Please design the top half of a gearbox case, split at shaft height. Datum: main shaft's axis, y up, z toward the rotor.

- Shafts: x 0, 218, 391.75. Wheel tip radii 178, 151, 28; gears lie within z −91 to 90.
- Bearing seats, |z| 94 to 160: front 180, 110, 80; rear 165, 110, 90.
- Front covers: grooves 11 over the seat, z 145 to 153.
- Rear covers: M10, six on 192 (from 30°), four on 134 and 114 (from 45°), 28 deep.
- Lower half: M16 x 90 bolts, 30 mm of them in its threads, at x −125, 125, 318, 464, z ±134; 8 mm dowels at x −210, z −60 and x 472, z 60.
- A 130 mm round lid at y 204, over x 0, with M8 screws at x ±53, is also the oil filler.

A crane must lift this half alone. Oil splashes at 80 °C. Tooth forces reach 47 kN. 12 a year.

A box-shaped top would be simple, but its flat roof would ring and carry iron where no wheel turns. I let the roof follow the gears: arcs of 186, 160 and 55 mm radius round the three shafts, joined by straight tangents. The two wheels keep at least 8 mm of room under the roof, but the smaller one runs only 4 mm from the side wall.

It is cast in GJL-300 with 12 mm walls, stress-relieved, milled on the joint, and bored together with its other half.

The bolts sit beside the bearings, where tooth forces try to open the joint. They pass through blocks 60 mm high, which sets the 30 mm of thread below. An 18 mm flange carries the joint round the ends. The bolts beside the bearings stand 268 mm apart across each end, too far to hold splashed oil in. So an M10 x 50 bolt and nut press the flange at x −210, z 40 and at x 472, z 0, in 11 mm holes, which leaves at most 194 mm from bolt to bolt round the ends. The lower half's designer is asked for the same two holes through its own 18 mm flange.

The lid's boss is 130 mm across with an 80 mm opening, wide enough to pour oil and see the teeth. Its M8 threads are 15 mm deep, in holes drilled 18 mm; the lid's screws reach 13 mm down. Threads 20 mm deep would leave only 3 mm of iron over the room at x 53, and the tapping drill would break through. A 16 mm thick lug with a 25 mm eye stands at x 155, between the two large wheels, for the crane's hook.

The model, in CadQuery:

```python
"""Upper case."""

import math
import cadquery as cq

CAST_FILLET = 5
CLEAR = {6: 6.6, 8: 9, 10: 11, 12: 13.5, 16: 18, 20: 22, 24: 28}
BEARINGS = {  # ISO 15: bore, outside, width, where the rings part, grams
    "23024": (120, 180, 46, 163, 4200),
    "23120": (100, 165, 52, 142, 4550),
    "22310": (50, 110, 40, 92, 1900),
    "22308": (40, 90, 33, 74, 1050),
    "22208": (40, 80, 23, 65, 520),
    "32020": (100, 150, 32, 124, 1900),
    "32016": (80, 125, 29, 106, 1300),
    "31305 DF": (25, 62, 36.5, 44, 550),
    "6312": (60, 130, 31, 82.4, 1700),
    "6310": (50, 110, 27, 69.2, 1050),
}
SLOW_MODULE = 4
SLOW_TEETH = (87, 22)
FAST_MODULE = 2.5
FAST_TEETH = (119, 20)
MID_X = SLOW_MODULE * sum(SLOW_TEETH) / 2
FAST_X = MID_X + FAST_MODULE * sum(FAST_TEETH) / 2
CASE_IN, CASE_OUT, CASE_WALL, CASE_BLOCK = 94, 160, 12, 60  # half widths inside and over the bosses; wall; height of the bolting blocks
CASE_ROOM = ((0, 186), (MID_X, 160), (FAST_X, 55))  # x and radius round each shaft
CASE_ENDS = (-223, 486)
CASE_BOLTS = (-125, 125, 318, 464)
CASE_BOLT_Z = 134
COVER_SCREW_DEPTH = 28
CASE_FLANGE_T, CASE_DOWELS, DOWEL = 18, ((-210, 60), (472, -60)), (8, 30)
FLANGE_BOLTS = ((-210, -40), (472, 0))  # M10 with nuts, one at each end of the joint; x and -z, like the dowels
COVER_RIB = (145, 153, 5)
COVERS = {"main": (218, 192, 6), "middle": (156, 134, 4), "fast": (136, 114, 4)}  # rear covers: outside, bolt circle, screws
MAIN_BOSS_D, BOSS_PAD = 230, 204
INSPECTION_D = 130
INSPECTION_HOLE = 80
INSPECTION_SCREWS = (106, 15)  # pitch, and depth of the threads; their holes are drilled 18 deep, to stay clear of the room


def polar(r, degrees):
    return r * math.cos(math.radians(degrees)), r * math.sin(math.radians(degrees))


def circle_of(d, count, start=0):
    return [polar(d / 2, start + 360 * k / count) for k in range(count)]


def boss(points, d, span, plane="XY"):
    """Cylinders at points of a plane, between two heights over it."""
    return (
        cq.Workplane(plane)
        .workplane(offset=min(span))
        .pushPoints(points)
        .circle(d / 2)
        .extrude(abs(span[1] - span[0]))
    )


SHAFTS = {"main": (0, "23024", "23120"), "middle": (MID_X, "22310", "22310"), "fast": (FAST_X, "22208", "22308")}  # x, front and rear bearing
CASE_BOLT_POINTS = [(x, side * CASE_BOLT_Z) for x in CASE_BOLTS for side in (-1, 1)]
PLAN = cq.Plane((0, 0, 0), (1, 0, 0), (0, 1, 0))  # seen from above, for pieces whose y is up
INSPECTION_POINTS = circle_of(INSPECTION_SCREWS[0], 2)


def cover_screws(shaft):
    _, pcd, count = COVERS[shaft]
    return circle_of(pcd, count, 180 / count)


def case_outline(grow):
    """The room round the wheels, or with grow the wall's outside."""
    (_, big), (mid_x, mid), (end_x, small) = CASE_ROOM
    lean = math.degrees(math.acos((big - mid) / mid_x))
    fall = math.degrees(math.acos((mid - small) / (end_x - mid_x)))

    def on_arc(x, r, degrees):
        u, v = polar(r + grow, degrees)
        return x + u, v

    return (
        cq.Workplane("XY")
        .moveTo(-big - grow, 0)
        .threePointArc(on_arc(0, big, (180 + lean) / 2), on_arc(0, big, lean))
        .lineTo(*on_arc(mid_x, mid, lean))
        .threePointArc(on_arc(mid_x, mid, (lean + fall) / 2), on_arc(mid_x, mid, fall))
        .lineTo(*on_arc(end_x, small, fall))
        .threePointArc(on_arc(end_x, small, fall / 2), (end_x + small + grow, 0))
        .close()
    )


def case_body(grow):
    """The outline between the two side walls, rounded where it meets them."""
    return (
        case_outline(grow)
        .extrude(CASE_IN + grow, both=True)
        .edges("not(|Z or <Y)")
        .fillet(CAST_FILLET + grow)
    )


def cast_pad(x, y, z):
    """A flange or block between two values on each axis, with its upright corners rounded."""
    return (
        cq.Workplane("XY")
        .box(abs(x[1] - x[0]), abs(y[1] - y[0]), abs(z[1] - z[0]))
        .edges("|Y")
        .fillet(2 * CAST_FILLET)
        .translate((sum(x) / 2, sum(y) / 2, sum(z) / 2))
    )


def case_half():
    """Walls, joint flange, bolting blocks and bearing bosses, above y = 0."""
    half = case_body(CASE_WALL)
    half = half.union(cast_pad(CASE_ENDS, (0, CASE_FLANGE_T), (-CASE_IN - 30, CASE_IN + 30)))
    for face in (-1, 1):
        span = (face * CASE_IN, face * CASE_OUT)
        half = half.union(cast_pad((CASE_BOLTS[0] - 22, CASE_ENDS[1]), (0, CASE_BLOCK), span))
        for shaft, (x, *_) in SHAFTS.items():
            half = half.union(boss([(x, 0)], MAIN_BOSS_D if shaft == "main" else COVERS[shaft][0], span))
    return half.cut(cq.Workplane(PLAN).rect(2000, 2000).extrude(-500))


def case_casting():
    """The upper half has the filler boss and a lifting lug."""
    lug = (
        cq.Workplane("XY")
        .polyline([(105, 175), (205, 165), (180, 240), (130, 240)])
        .close()
        .extrude(8, both=True)
    )
    return (
        case_half()
        .union(boss([(0, 0)], INSPECTION_D, (CASE_ROOM[0][1] - 10, BOSS_PAD), PLAN))
        .union(lug)
        .cut(boss([(155, 213)], 25, (-8, 8)))
        .cut(case_body(0))
    )


def case_bores(body):
    """The bearing seats, the grooves of the front covers, the tapped holes of the rear ones, and the dowel holes."""
    for shaft, (x, front, rear) in SHAFTS.items():
        screws = [(x + u, v) for u, v in cover_screws(shaft) if v > 0]
        body = (
            body.cut(boss([(x, 0)], BEARINGS[front][1], (CASE_IN, CASE_OUT)))
            .cut(boss([(x, 0)], BEARINGS[front][1] + 2 * COVER_RIB[2] + 1, COVER_RIB[:2]))
            .cut(boss([(x, 0)], BEARINGS[rear][1], (-CASE_OUT, -CASE_IN)))
            .cut(boss(screws, 10, (-CASE_OUT, COVER_SCREW_DEPTH - CASE_OUT)))
        )
    return body.cut(boss(CASE_DOWELS, DOWEL[0], (-CASE_FLANGE_T, CASE_FLANGE_T), PLAN))


case = (
    case_bores(case_casting())
    .cut(boss([(0, 0)], INSPECTION_HOLE, (0, BOSS_PAD), PLAN))
    .cut(boss(INSPECTION_POINTS, 8, (BOSS_PAD - INSPECTION_SCREWS[1], BOSS_PAD), PLAN))
    .cut(boss(CASE_BOLT_POINTS, CLEAR[16], (0, CASE_BLOCK), PLAN))
    .cut(boss(FLANGE_BOLTS, CLEAR[10], (0, CASE_FLANGE_T), PLAN))
)

result = case
```
